A robot's last reducer turns this part, and customers bolt their tools to it. 3,000 a year are needed.

1. Datum: the tool's mounting face, which follows ISO 9409-1-160: 200 mm outside, a 100 H7 recess 8 deep, and on a 160 mm circle eleven M12 threads and one hole for a 12 mm pin.
2. The reducer's output face lies 19 mm behind the datum. It is 146 mm in diameter, with eighteen M8 threads on a 124 mm circle.
3. An O-ring of 89.5 × 3 in that face must keep the reducer's oil in.
4. The reducer's fixed case begins 25 mm behind the datum, outside the output.
5. Nothing may stand above the mounting face.
6. The load is 185 kg, 300 mm ahead of the face, at up to 14.8 m/s². The drive's peak torque is 1,300 N m.
7. An 8 mm gauge pin must find the zero angle from the side.

The standard fixes the front and the reducer fixes the back, so my work is to join the two in 22 mm. The rim takes that full thickness, which leaves 3 mm to the fixed case and gives the M12 threads 22 mm. At the back a recess of 146 mm, 3 deep, fits over the output and centres the disc.

Eighteen M8 screws go in from the front. Their 15 mm counterbores are 9 deep, so the heads end 1 mm below the face. At about 22 kN each and a friction of 0.15 they hold 18 × 22 × 0.15 × 62 = 3,700 N m, nearly three times the peak torque.

The middle stays closed, 11 mm thick, and seals flat against the O-ring.

I forge the blank in C45 and turn it, which wastes less than cutting a 200 mm bar. The recess and the pin's hole are cut in one setting, so tools repeat their place. A reamed 8 mm hole in the rim takes the gauge pin.

The part in CadQuery (millimetres):

```python
"""Tool disc."""

import cadquery as cq

LEAD_IN = 0.5
CLEARANCE = 9  # ISO 273, medium
COUNTERBORE = 15
FLANGE = 200
GAUGE_PIN = 8  # diameter of the pin that finds the zero angle
REDUCER_6_SEAT = 140
OUTPUT, OUTPUT_Z = 146, 41
DISC_T, DISC_SEAT = 22, REDUCER_6_SEAT + OUTPUT_Z - FLANGE
TOOL_RECESS = 100
TOOL_DISC = [
    (0, DISC_SEAT),
    (OUTPUT / 2, DISC_SEAT),
    (OUTPUT / 2, -DISC_T + LEAD_IN),
    (OUTPUT / 2 + LEAD_IN, -DISC_T),
    (99, -DISC_T),
    (100, -DISC_T + 1),
    (100, -1),
    (99, 0),
    (TOOL_RECESS / 2 + 1, 0),
    (TOOL_RECESS / 2, -1),
    (TOOL_RECESS / 2, -8),
    (0, -8),
]


def reamed(d, depth):
    """The cutter of a blind reamed hole, with a lead-in and ending in the drill's point."""
    drill, drilled = d - 0.2, depth + 0.6
    return (
        cq.Workplane("XZ")
        .polyline([
            (0, 0),
            (d / 2 + LEAD_IN, 0),
            (d / 2, -LEAD_IN),
            (d / 2, -drilled),
            (drill / 2, -drilled),
            (0, -drilled - 0.182 * drill),
        ])
        .close()
        .revolve(360, (0, 0), (0, 1))
    )


TOOL_DOWEL_HOLE = reamed(12, 12).translate((80, 0, 0))
# in the rim, for the gauge pin that finds the zero angle
DISC_ZERO = reamed(GAUGE_PIN, GAUGE_PIN).rotate((0, 0, 0), (1, 0, 0), 90).translate((0, -100, -DISC_T / 2))

result = (
    cq.Workplane("XZ")
    .polyline(TOOL_DISC)
    .close()
    .revolve(360, (0, 0), (0, 1))
    .copyWorkplane(cq.Workplane("XY"))
    .polarArray(124 / 2, 10, 360, 18)
    .cboreHole(CLEARANCE, COUNTERBORE, 9)
    .copyWorkplane(cq.Workplane("XY"))
    .polarArray(160 / 2, 30, 300, 11)
    .hole(12)
    .cut(TOOL_DOWEL_HOLE)
    .cut(DISC_ZERO)
)
```
